A six-axis sanding arm stands out level from a vertical carriage plate. This part joins the two.

- Datum: the plate's front face, on the arm's first axis.
- Plate: 25 mm aluminium with four M10 threads and two 8 mm dowels, all on a 170 mm circle. The dowels lie level on either side, the threads at 45 degrees. Nothing else stands within 210 mm across.
- Arm: its first joint ends in a spigot, 100 mm across and 16 mm long, under a 114 mm collar. The spigot has eight radial M6 threads and a 4 mm dowel hole, 9 mm from the collar. The threads are evenly spaced, and the dowel hole lies on top, midway between two of them.
- Three leads, up to 2.9 mm thick, come out of the spigot's middle and must leave downward through an M12 gland.
- Load: 484 N m, bending or twisting, and for a moment up to 892 N m in an emergency stop.
- Dusty rooms. 100 a year.

Everything here except the screw, dowel and gland holes and the gland's flat is round about one axis, so the foot is turned from 6061 and anodised.

The flange is 190 mm across and 14 mm thick. The M10 screws stand 120 mm apart, so 892 N m pulls 892 / 0.12 / 2 = 3.7 kN on each. A 146 mm waist leaves 4 mm beside their 16 mm heads.

At the other end a 114 mm neck surrounds a 100.1 mm socket, 17 mm deep, drilled for the radial screws and dowel. Bending there is about 15 MPa in the full ring at 892 N m, and below 22 MPa with the holes.

Between them is a chamber, 124 mm across and 32 mm deep. The leads turn in it from the middle to the gland. The waist's 11 mm wall gives the gland its thread. The total height of 62 mm leaves the gland clear of both flange and neck. On the round waist the gland's 15 mm hexagon would gape by up to 0.5 mm at its corners, which lets dust in. So its hole has a spot-faced flat, 18 mm across and 0.6 mm deep. The flat takes in the corners, 17.3 mm across, stays 1 mm clear of the flange and leaves 10.4 mm of wall for the thread.

CAD program (CadQuery, mm):

```python
"""Arm foot. The plate's front face lies on z = 0; z points out of the plate along the arm's first axis, and y points up."""

from math import cos, radians, sin
import cadquery as cq

SPIGOT = 100
SOCKET_WALL = 7
SOCKET_DEEP = 17
SOCKET_ROW = 9
SINK = 0.5
SLIP = 0.1
SOCKET_PIN = (4, 12)
FOOT_D, FOOT_H, FOOT_T, FOOT_PCD = 190, 62, 14, 170
FOOT_WAIST, FOOT_GLAND_Z = 146, 24
GLAND_FLAT = (18, 0.6)  # diameter and depth; on the round waist the gland's hexagon would gape
DOWEL_PRESS = 0.03
CLEAR = {3: 3.4, 4: 4.5, 5: 5.5, 6: 6.6, 8: 9, 10: 11}
SOCKET_SCREW = 6

socket, neck = SPIGOT + SLIP, SPIGOT + 2 * SOCKET_WALL

# Half section (radius, z), with the chamfers drawn in
profile = [
    (FOOT_D / 2 - 1, 0),
    (FOOT_D / 2, 1),
    (FOOT_D / 2, FOOT_T - 1),
    (FOOT_D / 2 - 1, FOOT_T),
    (FOOT_WAIST / 2, FOOT_T),
    (FOOT_WAIST / 2, 36),
    (neck / 2, 43),
    (neck / 2, FOOT_H - 0.5),
    (neck / 2 - 0.5, FOOT_H),
    (socket / 2 + 0.5, FOOT_H),
    (socket / 2, FOOT_H - 0.5),
    (socket / 2, FOOT_H - SOCKET_DEEP),
    (45, FOOT_H - SOCKET_DEEP),
    (45, 32),
    (62, 32),
    (62, 0),
]
foot = cq.Workplane("XZ").polyline(profile).close().revolve(360, (0, 0), (0, 1))

# Screws and dowels of the plate
plate = cq.Workplane("XY", origin=(0, 0, FOOT_T))
foot = foot.copyWorkplane(plate).polarArray(FOOT_PCD / 2, 45, 360, 4).hole(CLEAR[10], FOOT_T)
foot = (
    foot.copyWorkplane(plate)
    .pushPoints([(FOOT_PCD / 2, 0), (-FOOT_PCD / 2, 0)])
    .hole(8.1, FOOT_T)
)

# Gland hole and its spot face, cut from 1 outside the waist
foot = (
    foot.copyWorkplane(cq.Workplane("XZ", origin=(0, -FOOT_WAIST / 2 - 1, FOOT_GLAND_Z)))
    .pushPoints([(0, 0)])
    .cboreHole(12, GLAND_FLAT[0], GLAND_FLAT[1] + 1, depth=13)
)

# Holes for ISO 10642 heads round the socket
row_z = FOOT_H - SOCKET_ROW
for k in range(8):
    a = radians(22.5 + 45 * k)
    wall = cq.Plane(
        origin=(neck / 2 * cos(a), neck / 2 * sin(a), row_z),
        xDir=(-sin(a), cos(a), 0),
        normal=(cos(a), sin(a), 0),
    )
    foot = (
        foot.copyWorkplane(cq.Workplane(wall))
        .pushPoints([(0, 0)])
        .cskHole(CLEAR[SOCKET_SCREW], 2 * (1.12 * SOCKET_SCREW + SINK), 90, depth=SOCKET_WALL + 1)
    )

# The dowel that clocks a spigot or tube in its socket, and takes the play out of the screws
foot = (
    foot.copyWorkplane(cq.Workplane("ZX", origin=(0, neck / 2, row_z)))
    .pushPoints([(0, 0)])
    .hole(SOCKET_PIN[0] - DOWEL_PRESS, SOCKET_WALL + 1)
)

result = foot
```
